Six open tube ends on a farm carrier's welded frame have to be closed against mud and wash water. All are 31.75 mm square steel tube, cut square. The sideways ones have a 3 mm wall and 4 mm outside corner radii, the others 2.1 mm and 3.5 mm. Two face forward, two face down about 210 mm above the furrow floor, and two face sideways.

One sideways end does a second job. A round rail, 25.4 mm in diameter with a 2.1 mm wall, ends there, square to the closure and centred on the tube. Its long run lies about 90 mm out from that end. People lean on this rail, so allow 150 N at that end.

Nothing may stand out past the tube's sides, where hands and ropes pass. The frame is painted afterwards. That makes 360 closures a year.

A plastic plug would do for five of the ends but could not carry the rail, so all six get one welded cap. It is a flat 31.75 mm square, laser-cut from 1.52 mm S235 sheet.

The outline has the 3.5 mm corner radii of the thinner tubes. On the thicker ones its corners stand 0.2 mm proud, still within the tube's sides. The weld runs round the edge and seals the end. As the cap is as wide as the tube, the bead stands out past the sides, and must be ground flush with them before painting.

Thin sheet is enough even under the rail. The rail's outside is 25.4 mm and that tube's opening is 25.75 mm, so midway along each side the rail's wall lands about 0.2 mm from the tube's wall. There the force passes nearly straight through, and the cap has little to span.

Weight on the rail also bends the joint: 150 N at 90 mm is 13.5 N m. Round the rail's 25.4 mm circle that pulls and pushes with up to 27 N per mm, midway along the top and bottom sides. Even if the sheet carried this over the full 3.2 mm from the rail to the cap's edge, it would see about 220 MPa, under the 235 MPa at which S235 yields. The rail's own weld fills much of that width, so the true stress is lower.

The same pull goes through the weld between cap and tube, and on a square-cut end grinding leaves only what has melted into the seam. So the end under the rail must first get a 2 mm bevel round its outside edge, which its 3 mm wall allows, and the weld must fill it. Ground flush, that weld is still 2 mm thick. Its middle lies 2.2 mm out from the rail, so 27 N per mm bends and pulls it with about 100 MPa, well under 235.

The part in OpenSCAD (millimetres):

```openscad
// Tube cap.

$fn = 96;

T1 = 1.52;
TUBE = 31.75;
CORNER = 3.5;

linear_extrude(height = T1, center = true)
    offset(r = CORNER)
        square(TUBE - 2 * CORNER, center = true);
```
